Design the inner end of a drone's right wing panel. It ties the tubes together and attaches the panel to the fuselage.

Datum: leading edge at the centre line; x aft, y outboard, z up. The section there is 279 mm long and 9.5% thick, with 0.85 mm skins. Keep within y 0.8 to 62.

- Spar: 16 mm tube, x 80, z 4.5, from y 8.
- Joiner sleeve: 16 mm tube, x 97.5, z 7.9, from y 4, sloping 1.7° down outboard.
- Alignment pin: 4 mm, x 162, z 3.5, 15 mm deep, sloping like the sleeve.
- Fuselage beam: underside at z −12, x 25 to 30; the wing slides 7 mm forward under it.
- Thumb screw: M5, x 211, y 44, onto a seat at z −6.5, in a notch behind x 198 and inboard of y 57.
- Plug: 20 × 7 × 7 mm, facing forward at x 179, y 16, z −12, level with the fuselage, on which the panel sits 3° nose up and 1.7° tip up. Its holder enters a slot in the fuselage that reaches 29.4 mm out from the centre line, measured level; its leads go outboard at x 172, z 3.

A 4 g turn pulls with 65 N. In landings, spar and sleeve load each other with 1.5 kN. 300 a year.

Slanted bores, a hook, a plug pocket and a wing profile in one piece mean printing, in PA12; no simple mould would release it.

Spar and sleeve carry the largest load, so both are bonded in 16.3 mm bores with about 1 mm of wall around them. Out to y 24, the space between them stays solid to pass the 1.5 kN. Elsewhere the rib is a frame of 1.2 and 1.3 mm walls, with 2.2 and 5.2 mm around the notch, open above and below, which the skins close. The skins butt against its root face, which has the wing's full outline. Outboard of that it lies 1.55 mm inside the wing's surface: 0.85 for the skin, 0.7 for a bead of adhesive.

The hook's toe reaches 5 mm forward under the beam. It is 8 mm wide and 4.5 thick, so even the full 65 N shears it with only 1.8 MPa. Bending counts for more: at the tip, 5 mm out, 65 N gives 12 MPa, about a quarter of PA12's strength. At the rear, a hollowed ledge from z −6.5 to 3 takes the thumb screw through a 5.5 mm hole.

The plug's holder has a bevel that centres the wing as it is lowered into the slot, before it slides forward. The pin's socket has a tapered mouth.

CAD program (CadQuery, mm):

```python
"""Right root rib."""

import math
import cadquery as cq

SKIN = 0.85
BEAD = 0.7
SLIP, SLIDE = 0.2, 0.4  # play of a printed or laser-cut seat, and of a printed guide
WING = [(0, 0, 279), (366, 1, 268), (570, 4, 254), (730, 9, 238), (890, 16, 212), (1020, 25, 184), (1085, 32, 167), (1115, 39, 157), (1137, 54, 144), (1147, 74, 129), (1150, 90, 116)]
WING_FOIL = (0.095, 0.018)
CAMBER_AT = 0.35
EDGE = 0.7  # half the thickness of a trailing edge
WING_X, WING_Z, INCIDENCE, DIHEDRAL = 330, 200, 3, 1.7  # the panel's datum and tilt in the aircraft, whose x runs aft from the spinner's tip and z up from its underside
ROOT_Y, ROOT_RIB_END, RIB_WALL = 0.8, 62, 1.3
NOTCH_X, NOTCH_Y, NOTCH_R = 198, 57, 13
WING_SCREW, LEDGE_TOP, LEDGE_FOOT = (NOTCH_X + NOTCH_R, NOTCH_Y - NOTCH_R), 3, -6.5
HOOK_X, HOOK_L, HOOK_W, HOOK_TOE, HOOK_TOP, HOOK_FOOT = 30, 14, 8, 5, -12.5, -17
SPAR_X = 80
SPAR_Z = 4.5
SPAR_D = 16
SPAR_Y = 8
SLEEVE_X = 97.5
SLEEVE_Z = 7.85
SLEEVE_GRIP = 16
ROOT_PIN_X, ROOT_PIN_Z, ROOT_PIN_D, ROOT_PIN_L = 162, 3.5, 4, 30  # keeps the panels in line
WING_PLUG = (20, 7, 7)
WING_PLUG_PLACE = (508.3, 17, 179)  # in the aircraft's axes
PLUG_HOLDER_Y = 29
CORE_CHORD = 0.87  # behind this part of the chord the skins meet with no core
DUCT = [(172, 50), (168, 572), (110, 1100)]


def smooth(rows, x):
    """The row at x, on curves that pass through the rows and never overshoot them."""
    def rate(i):
        return [(v - u) / (rows[i + 1][0] - rows[i][0]) for u, v in zip(rows[i], rows[i + 1])]

    def slope(i):
        if i in (0, len(rows) - 1):
            return rate(min(i, len(rows) - 2))
        return [2 * p * q / (p + q) if p * q > 0 else 0 for p, q in zip(rate(i - 1), rate(i))]

    k = min(max(sum(r[0] <= x for r in rows) - 1, 0), len(rows) - 2)
    h = rows[k + 1][0] - rows[k][0]
    t = (x - rows[k][0]) / h
    return [(1 + 2 * t) * (1 - t) ** 2 * a + t * (1 - t) ** 2 * h * p + t * t * (3 - 2 * t) * b + t * t * (t - 1) * h * q
            for a, b, p, q in zip(rows[k], rows[k + 1], slope(k), slope(k + 1))]


def curve(points):
    return cq.Edge.makeSpline(points, parameters=list(range(len(points))))


def foil_point(rows, foil, y, s, side, wall=0.0):
    """A point at the part s of the chord, on the upper (1) or lower (-1) side, wall under the skin."""
    (thick, camber), (_, nose, tail) = foil, smooth(rows, abs(y))
    swell = 5 * thick * (0.2969 * s ** 0.5 - 0.126 * s - 0.3516 * s ** 2 + 0.2843 * s ** 3 - 0.1036 * s ** 4)
    arch = camber * (1 - ((s - CAMBER_AT) / (CAMBER_AT if s < CAMBER_AT else 1 - CAMBER_AT)) ** 2)
    blunt = (EDGE - wall) * math.tanh(4 * s ** 0.5)
    front, back = (wall * math.hypot(1, b - a) for a, b in list(zip(smooth(rows, abs(y)), smooth(rows, abs(y) + 1)))[1:])
    return cq.Vector(nose + front + (tail - nose - front - back) * s, y, (arch + side * swell) * (tail - nose) + side * blunt)


def surface(rows, foil, wall, start, end, chord=1.0):
    """A flying surface along y. chord cuts the trailing edge off."""
    sections = []
    for y in [start + (end - start) * k / 7 for k in range(8)]:
        upper, lower = ([foil_point(rows, foil, y, chord * (k / 12) ** 2, way, wall) for k in range(13)] for way in (1, -1))
        sections.append(cq.Wire.assembleEdges([curve(upper), cq.Edge.makeLine(upper[-1], lower[-1]), curve(lower[::-1])]))
    return cq.Workplane(obj=cq.Solid.makeLoft(sections))


def slab(x0, x1, y0, y1, z0, z1):
    return cq.Solid.makeBox(x1 - x0, y1 - y0, z1 - z0, cq.Vector(x0, y0, z0))


def rod(d, start, end):
    way = cq.Vector(*end) - cq.Vector(*start)
    return cq.Solid.makeCylinder(d / 2, way.Length, cq.Vector(*start), way)


def box_corners(x0, x1, y0, y1):
    return [(x0, y0), (x1, y0), (x1, y1), (x0, y1)]


def upright(points, z0=-40, z1=40, radius=0.0):
    """An outline in x and y, carried up from z0 to z1, whose corners are rounded by radius, or by a point's third number."""
    body = cq.Workplane("XY", origin=(0, 0, z0)).polyline([p[:2] for p in points]).close().extrude(z1 - z0)
    for p in points:
        r = p[2] if len(p) > 2 else radius
        if r:
            body = body.edges(cq.selectors.NearestToPointSelector((p[0], p[1], (z0 + z1) / 2))).fillet(r)
    return body


PANEL = (cq.Location(cq.Vector(WING_X, 0, WING_Z))
         * cq.Location(cq.Vector(0, 0, 0), cq.Vector(1, 0, 0), DIHEDRAL)
         * cq.Location(cq.Vector(0, 0, 0), cq.Vector(0, 1, 0), INCIDENCE))


def at_root(x, z):
    """The place in the aircraft's plane of symmetry beside the panel's x and z."""
    place = (PANEL * cq.Location(cq.Vector(x, 0, z))).toTuple()[0]
    return cq.Location(cq.Vector(place[0], 0, place[2]))


SLEEVE_AT = at_root(SLEEVE_X, SLEEVE_Z)
ROOT_PIN_AT = at_root(ROOT_PIN_X, ROOT_PIN_Z)
WING_PLUG_AT = cq.Location(cq.Plane(origin=WING_PLUG_PLACE, xDir=(0, 1, 0), normal=(1, 0, 0)))


def plug_room(length, z0):
    """In the frame of a wing's plug: the pocket of plug or socket."""
    w, h = WING_PLUG[0] / 2 + SLIP / 2, WING_PLUG[1] / 2 + SLIP / 2
    return slab(-w, w, -h, h, z0, z0 + length)


def notch_outline(grow=0.0):
    return [(300, -10), (300, NOTCH_Y + grow), (NOTCH_X - grow, NOTCH_Y + grow, NOTCH_R + grow), (NOTCH_X - grow, -10)]


def along_sleeve(d, y0, y1):
    return rod(d, (0, y0, 0), (0, y1, 0)).moved(PANEL.inverse * SLEEVE_AT)


def make_root_rib_right():
    """Ties spar and sleeve together at the root, and holds the panel on the fuselage"""
    y0, y1, (sx, sy) = ROOT_Y, ROOT_RIB_END, WING_SCREW
    rib = surface(WING, WING_FOIL, SKIN + BEAD, y0, y1, chord=CORE_CHORD)
    rib = rib.union(surface(WING, WING_FOIL, 0, -12, 30).intersect(slab(-20, 320, y0, y0 + RIB_WALL, -40, 40)))  # the skins butt against this face
    for a, b, c in ((5, SPAR_X - 0.6, y0 + RIB_WALL), (SPAR_X + 0.6, SLEEVE_X - 0.6, SPAR_Y + SLEEVE_GRIP),
                    (SLEEVE_X + 0.6, ROOT_PIN_X - 0.6, y0 + RIB_WALL), (ROOT_PIN_X + 0.6, NOTCH_X - 2, y0 + RIB_WALL)):
        cell = (
            upright(box_corners(a, b, c, y1 - RIB_WALL), radius=3)
            .cut(rod(SPAR_D + 2.2, (SPAR_X, 0, SPAR_Z), (SPAR_X, 70, SPAR_Z)))
            .cut(along_sleeve(SPAR_D + 2.2, 0, 70))
        )
        rib = rib.cut(cell)
    for x, d in ((57, 16), (122, 17), (145, 15)):
        rib = rib.cut(rod(d, (x, 0, SPAR_Z), (x, 70, SPAR_Z)))
    rib = rib.cut(upright(notch_outline(-SLIP)))

    # ledge of the wing screw, down to its seat on the fuselage
    rib = (
        rib
        .union(upright([(NOTCH_X + 0.4, sy - NOTCH_R + 1), (sx + 12, sy - NOTCH_R + 1, 10), (sx + 12, NOTCH_Y - 0.4), (NOTCH_X + 0.4, NOTCH_Y - 0.4, NOTCH_R)], LEDGE_FOOT, 0))
        .union(upright([(NOTCH_X - 2, sy - NOTCH_R + 1), (sx + 12, sy - NOTCH_R + 1, 10), (sx + 12, NOTCH_Y + 2), (NOTCH_X - 2, NOTCH_Y + 2)], -2, LEDGE_TOP))
        .cut(rod(5.5, (sx, sy, -20), (sx, sy, 20)))
        .cut(upright(box_corners(NOTCH_X + 2, sx + 10, sy - NOTCH_R + 3, NOTCH_Y - 2), -10, 0.5, 9).cut(rod(11, (sx, sy, -20), (sx, sy, 20))))
    )

    # hook under the fuselage's beam
    hook = (
        cq.Workplane("XZ", origin=(0, y0, 0))
        .polyline([(HOOK_X, 6), (HOOK_X, HOOK_TOP), (HOOK_X - HOOK_TOE + 1.5, HOOK_TOP), (HOOK_X - HOOK_TOE, HOOK_TOP - 1), (HOOK_X - HOOK_TOE, HOOK_FOOT),
                   (HOOK_X + HOOK_L - 6, HOOK_FOOT), (HOOK_X + HOOK_L, -8), (HOOK_X + HOOK_L, 6)])
        .close()
        .extrude(-HOOK_W)
    )
    rib = (
        rib
        .union(hook)
        .cut(rod(SPAR_D + 0.3, (SPAR_X, SPAR_Y, SPAR_Z), (SPAR_X, 70, SPAR_Z)))
        .cut(along_sleeve(SPAR_D + 0.3, -5, 70))
        .cut(rod(8, (DUCT[0][0], y1 - 5, 3), (DUCT[0][0], y1 + 1, 3)))
    )

    # holder of the plug, whose bevel centres the wing's rear in the fuselage's slot, and socket of the root pin
    level, (face, middle, z), bore = PANEL.inverse, WING_PLUG_PLACE, (ROOT_PIN_D + SLIP) / 2
    holder = (
        cq.Workplane("YZ", origin=(face + 2, 0, 0))
        .polyline([(middle - 11.5, z - 5.5), (PLUG_HOLDER_Y - 2, z - 5.5), (PLUG_HOLDER_Y, z - 3.5), (PLUG_HOLDER_Y, z + 9.7), (middle - 11.5, z + 9.3)])
        .close()
        .extrude(6.6)
    )
    socket = (
        cq.Workplane("XY")
        .polyline([(0, 0), (bore + 1.5, 0), (bore, 1.5), (bore, ROOT_PIN_L / 2 + SLIDE), (0, ROOT_PIN_L / 2 + SLIDE)])
        .close()
        .revolve(360, (0, 0, 0), (0, 1, 0))
    )
    return (
        rib
        .union(slab(ROOT_PIN_X, NOTCH_X - 1, y0, PLUG_HOLDER_Y + 2, -3, -1.5))
        .union(holder.val().moved(level))
        .cut(plug_room(WING_PLUG[2] + 0.3, 0).moved(level * WING_PLUG_AT))
        .cut(slab(-6, 6, 0, 12, 3.3, WING_PLUG[2] + 0.3).moved(level * WING_PLUG_AT))
        .union(rod(8, (0, 1.2, 0), (0, ROOT_PIN_L / 2 + 2, 0)).moved(level * ROOT_PIN_AT))
        .cut(socket.val().moved(level * ROOT_PIN_AT))
    )


result = make_root_rib_right()
```
